A gripper's two jaws each carry a finger, driven by a slanted hook. Dry halls, 2,400 a year. Datum: gripper centre, jaw open, x outward, z up from the finger face, mm.

- Travel: 10 inward. Room: x 10 to 60.
- Guide: slot 18.3 wide, roof z 22.15, three grooves a side at z 8.7, 14.2 and 19.7, 3.75 deep, 1.13 wide at the floor, flanks 14.5°.
- Hook: slide 14 wide, leaning outward 38.7° from z, its faces 4.5 and 9.5 from point (0, z 3), measured square; 6 web behind it, then a 14 wide core up to 0.5. It rises 12.5 to close and enters from below.
- Finger: M6 with 10 H7 seats, 4 deep, at x 33.5 and 53.5.
- A fixed plate fills z 1 to 2.5 up to x 16.
- Switch cam, 11.8 wide, slides on z 15 out to x 56.5; its 14.8x3.8 anchor stands at x 32.
- Load: 483 N at 135 below the face; 2,000 N along z.

The finger load tips the jaw, so guide length counts. At 49 mm the jaw nearly fills its room. About the guide's middle the load makes 483 x 149 = 72 N m, which gives 6 x 72,000/(21.6 x 45²) = 9.9 MPa on six ribs.

It is milled from 16MnCr5 with form-milled ribs, then case-hardened for wear and ground on the sliding faces. Body and rib tips stay 0.15 mm clear of the guide, so only the flanks carry.

A slanted T-slot takes the hook with 0.03 mm at each sliding face. Its 7 mm neck passes the web and leaves lips that the hook pulls on. The slot's lower mouth is cut back to a funnel, so the hook finds its way in. Below z = 3 the inner 16.5 mm is cut away to pass over the plate.

The cam pocket opens at the outer end, where a key can reach it. Rounded seats beside its inner end hold the anchor against outward pull.

CAD program (FreeCAD, mm):

```python
"""Base jaw. Origin on the finger face's plane, under the inner end."""

import FreeCAD as App
import Part
from FreeCAD import Vector
from math import atan, cos, degrees, pi, radians, tan

LEAD = 0.3
SEAT_D = 10
SEAT_DEPTH = 4
JAW_L, JAW_W, JAW_H, JAW_STROKE = 49, 18, 22, 10
RIB_H, RIB_TIP, RIB_FIRST, RIB_LEAD = 3.75, 1.2, 8.7, 3.5
RIB_MODULE, RIB_FLANK = 1.75, 14.5
RIB_PITCH = pi * RIB_MODULE
RIB_ZS = [RIB_FIRST + k * RIB_PITCH for k in range(3)]
JAW_X = 0.5 + JAW_STROKE  # inner end of the open jaw
JAW_STEP_L, JAW_STEP_Z = 16.5, 3  # the jaw passes over the fixed plate
FINGER_XS = (23, 43)  # M6 with 10 H7 seats
PISTON_STROKE = 12.5
RATIO = JAW_STROKE / PISTON_STROKE
SLOPE = degrees(atan(RATIO))
WEDGE_W = 14
NECK_W = 7
WEDGE_Z = 3
CORE_AT, HOOK_AT, SLIDE_AT = 0.5, 4.5, 9.5  # the three slanted faces, measured square to the slope from the tip's middle
SLIDE_PLAY, WEDGE_GAP = 0.03, 0.25
MOUTH_L = 2.5
MOUTH_Z = 10
MOUTH_R = 1.5
POCKET_W, POCKET_Z = 12, 15
RETAINER_X = 21.5
RETAINER_T = 3.8
RETAINER_W = 14.8
RETAINER_GAP = 0.1
SIDES = (1, -1)


def prism(points, direction):
    """A closed polygon, extruded."""
    return Part.Face(Part.makePolygon(points + points[:1])).extrude(direction)


def bore(x, d, depth, lead=0):
    """A flat-bottomed hole from below at x, with a 45 degree lead-in."""
    hole = Part.makeCylinder(d / 2, depth, Vector(x, 0, 0))
    if lead:
        hole = hole.fuse(Part.makeCone(d / 2 + lead, d / 2, lead, Vector(x, 0, 0)))
    return hole


def guide_outline(play=0, gap=0):
    """The jaw's section (y, z), counter-clockwise; with play at the flanks and a gap elsewhere, the housing's slot."""
    root, tip = JAW_W / 2 + gap, JAW_W / 2 + RIB_H + gap
    at_tip = RIB_TIP / 2 - gap * tan(radians(RIB_FLANK)) + play / cos(radians(RIB_FLANK))
    at_root = at_tip + RIB_H * tan(radians(RIB_FLANK))
    ribs = [p for z in RIB_ZS for p in ((root, z - at_root), (tip, z - at_tip), (tip, z + at_tip), (root, z + at_root))]
    half = [(root, 0), *ribs, (root, JAW_H + gap)]
    return half + [(-y, z) for y, z in reversed(half)]


def slope_plane(tip):
    """A section through the wedge hook's slide: z runs along the slope, x square to it and outward."""
    return App.Placement(tip, App.Rotation(Vector(0, 1, 0), SLOPE))


jaw = prism([Vector(0, y, z) for y, z in guide_outline()], Vector(JAW_L, 0, 0))
jaw = jaw.cut(Part.makeBox(2 * JAW_STEP_L, JAW_W, JAW_STEP_Z, Vector(-JAW_STEP_L, -JAW_W / 2, 0)))
for i in SIDES:
    y = i * (JAW_W / 2 + RIB_H)
    # the ribs' bevelled ends lead into the guide
    corners = [Vector(RIB_LEAD, y, 0), Vector(0, y + RIB_LEAD, 0), Vector(-RIB_LEAD, y, 0), Vector(0, y - RIB_LEAD, 0)]
    jaw = jaw.cut(prism(corners, Vector(0, 0, JAW_H)))

# Slanted T-slot for the wedge hook
slot_w = WEDGE_W + 2 * WEDGE_GAP
core = Part.makeBox(JAW_H, slot_w, 2 * JAW_L, Vector(CORE_AT + WEDGE_GAP - JAW_H, -slot_w / 2, -JAW_L))
neck = Part.makeBox(2 * HOOK_AT, NECK_W, 2 * JAW_L, Vector(-HOOK_AT, -NECK_W / 2, -JAW_L))
slide = Part.makeBox(
    SLIDE_AT - HOOK_AT + 2 * SLIDE_PLAY, slot_w, 2 * JAW_L, Vector(HOOK_AT - SLIDE_PLAY, -slot_w / 2, -JAW_L)
)
t_slot = core.multiFuse([neck, slide]).removeSplitter()
jaw = jaw.cut(t_slot.transformed(slope_plane(Vector(-JAW_X, 0, WEDGE_Z)).toMatrix()))

mouth = Part.makeBox(2 * MOUTH_L, slot_w, MOUTH_Z, Vector(-MOUTH_L, -slot_w / 2, 0))
uprights = [e for e in mouth.Edges if e.BoundBox.ZLength > MOUTH_Z / 2]
jaw = jaw.cut(mouth.makeFillet(MOUTH_R, uprights))

# Cam pocket with the retainer's seat, and the fingers' threads
pocket = Part.makeBox(JAW_L, POCKET_W, JAW_H, Vector(RETAINER_X, -POCKET_W / 2, POCKET_Z))
r = RETAINER_T / 2 + RETAINER_GAP
end = RETAINER_W / 2 + RETAINER_GAP
x1, x2, y = RETAINER_X - r, RETAINER_X + r, end - r
seat = Part.Wire([
    Part.LineSegment(Vector(x2, -y, POCKET_Z), Vector(x2, y, POCKET_Z)).toShape(),
    Part.Arc(Vector(x2, y, POCKET_Z), Vector(RETAINER_X, end, POCKET_Z), Vector(x1, y, POCKET_Z)).toShape(),
    Part.LineSegment(Vector(x1, y, POCKET_Z), Vector(x1, -y, POCKET_Z)).toShape(),
    Part.Arc(Vector(x1, -y, POCKET_Z), Vector(RETAINER_X, -end, POCKET_Z), Vector(x2, -y, POCKET_Z)).toShape(),
])
jaw = jaw.cut(pocket.fuse(Part.Face(seat).extrude(Vector(0, 0, JAW_H))).removeSplitter())
for x in FINGER_XS:
    jaw = jaw.cut(bore(x, SEAT_D, SEAT_DEPTH, LEAD))
    jaw = jaw.cut(bore(x, 6, POCKET_Z))

result = jaw.removeSplitter()
Part.show(result)
```
